- Middle housing of a fanless 1.3 kW servo motor. It holds the stator, joins two end housings and sheds about 115 W of winding heat.
- Datum: motor axis and front joint face. The rear joint face is 62 mm behind it.
- Stator stack: steel, 119.2 mm outside, 50 mm long ±0.25, starting 6 mm behind the datum.
- End housings: spigots of 117.98 mm (front) and 119.98 mm (rear), each 4.5 mm long, each with a 1.5 mm O-ring to be squeezed to 1.15 mm at the joint.
- Each end takes four M6 screws at (-33, 59) mm from the axis and its quarter turns, reaching up to 13.5 mm in.
- Both spigots must run true to the stator bore; the rotor has 0.7 mm of clearance.
- Peak torque 23.3 N m; frame up to 100 °C; coolant spray.
- Stay inside a 130 mm square.
- 20,000 a year.

The outline is constant along the axis, so a 6063-T6 extrusion gives the ribs and screw blocks without machining and conducts heat well. The ribs end on a 129.4 mm square.

The stator seat is bored to 119.0 mm, 0.2 mm under the stack, and the frame is shrunk on hot. At 100 °C aluminium has outgrown steel by 0.11 mm, leaving 0.09 mm. With the 4 mm wall, and a stack that gives a little, that is about 3 MPa of pressure; at 0.15 friction it holds over 400 N m, so no key is needed. A 0.8 mm shoulder stops the stack.

Shrinking distorts the ends, so both registers and joint faces are turned afterwards from the stator bore. O-ring recesses sit at the bore mouths. The rear one leaves 1.4 mm of wall at the waist, the thinnest place. M6 threads run 17.5 mm deep in solid blocks, clear of the recesses.

The model, in build123d:

```python
"""Frame. z is the motor's axis, +z the rear and +y up; the front joint face, the datum, lies at z = 19."""

import math
from build123d import *

LEAD_IN = 0.5
GLAND_DEPTH = 1.15
GLAND_W = 2.1
TIE_SCREW, TIE_TAP = (-33, 59), 17.5  # M6, one on each side
FRAME_Z0, FRAME_Z1, WAIST_R, RIB_TIP = 19, 81, 63.5, 64.7
FIN_T, FINS, LONE_FIN = 1.8, (27.1, 32.3, 37.5), -21.7
BLOCK_IN, BLOCK_OUT = FINS[0] - FIN_T / 2, FINS[-1] + FIN_T / 2
FLUTE_DEPTH = 0.6
FRONT_BORE_R, STATOR_R, REAR_BORE_R, STACK_STOP_R, REGISTER_L = 59, 59.5, 60, 58.7, 5
STACK_Z = 25
ON_FLOOR = (Align.CENTER, Align.CENTER, Align.MIN)
HANGING = (Align.CENTER, Align.CENTER, Align.MAX)
QUARTERS = (0, 90, 180, 270)


def turned(point, angle):
    c, s = math.cos(math.radians(angle)), math.sin(math.radians(angle))
    return (point[0] * c - point[1] * s, point[0] * s + point[1] * c)


TIE_SCREWS = [turned(TIE_SCREW, a) for a in QUARTERS]


def gland(r, z, way):
    """The O-ring's recess at the mouth of a bore."""
    floor = z + way * GLAND_DEPTH
    return [(r + GLAND_W, z), (r + GLAND_W, floor), (r + 0.3, floor), (r, floor + way * 0.3)]


FRAME_REAR_CUT = [*gland(REAR_BORE_R, FRAME_Z1, -1), (REAR_BORE_R, FRAME_Z1 - REGISTER_L), (STATOR_R, FRAME_Z1 - REGISTER_L - LEAD_IN)]
FRAME_FRONT_CUT = [*gland(FRONT_BORE_R, FRAME_Z0, 1), (FRONT_BORE_R, FRAME_Z0 + REGISTER_L), (STACK_STOP_R, FRAME_Z0 + REGISTER_L)]
STACK_SEAT_CUT = [(STATOR_R, STACK_Z), (STACK_STOP_R, STACK_Z)]


def section(points):
    """The half section of a round body."""
    with BuildSketch(Plane.XZ) as half:
        with BuildLine():
            Polyline(*[p[:2] for p in points], close=True)
        make_face()
        for r, z, radius in [p for p in points if len(p) == 3]:
            fillet(half.vertices().sort_by_distance((r, z, 0))[0], radius)
    return half.sketch


def ribs(spans, z, root=45):
    """Ribs that stand out to the square, alike on the four sides; each span is (from, to) along the side."""
    with BuildSketch(Plane.XY.offset(z)) as plan:
        for angle in QUARTERS:
            for a, b in spans:
                Polygon(*[turned(p, angle) for p in ((a, root), (b, root), (b, RIB_TIP), (a, RIB_TIP))], align=None)
    return plan.sketch


def fin(at):
    return (at - FIN_T / 2, at + FIN_T / 2)


def frame_profile():
    with BuildSketch() as profile:
        Circle(WAIST_R)
        add(ribs([(-BLOCK_OUT, -BLOCK_IN), fin(LONE_FIN), *map(fin, FINS)], 0))
        # Two shallow flutes along each screw block
        for angle in QUARTERS:
            for a, b in zip(FINS, FINS[1:]):
                with Locations(turned((-(a + b) / 2, RIB_TIP), angle)):
                    RectangleRounded(b - a - FIN_T, 2 * FLUTE_DEPTH, 0.4, rotation=angle, mode=Mode.SUBTRACT)
        roots = [v for v in profile.vertices() if abs(math.hypot(v.X, v.Y) - WAIST_R) < 0.01 and min(abs(v.X), abs(v.Y)) > 1]
        fillet(roots, 0.8)
        flanks = [e for e in profile.edges().filter_by(GeomType.LINE) if e.length > 3]
        fillet([v for e in flanks for v in e.vertices() if max(abs(v.X), abs(v.Y)) > RIB_TIP - 0.01], 0.5)
    return profile.sketch


with BuildPart() as frame:
    extrude(Plane.XY.offset(FRAME_Z0) * frame_profile(), FRAME_Z1 - FRAME_Z0)
    revolve(section([(0, FRAME_Z1), *FRAME_REAR_CUT, *STACK_SEAT_CUT, *FRAME_FRONT_CUT[::-1], (0, FRAME_Z0)]), Axis.Z, mode=Mode.SUBTRACT)
    for z, way in ((FRAME_Z0, ON_FLOOR), (FRAME_Z1, HANGING)):
        with Locations(*[(*p, z) for p in TIE_SCREWS]):
            Cylinder(3, TIE_TAP, align=way, mode=Mode.SUBTRACT)

result = frame.part
```
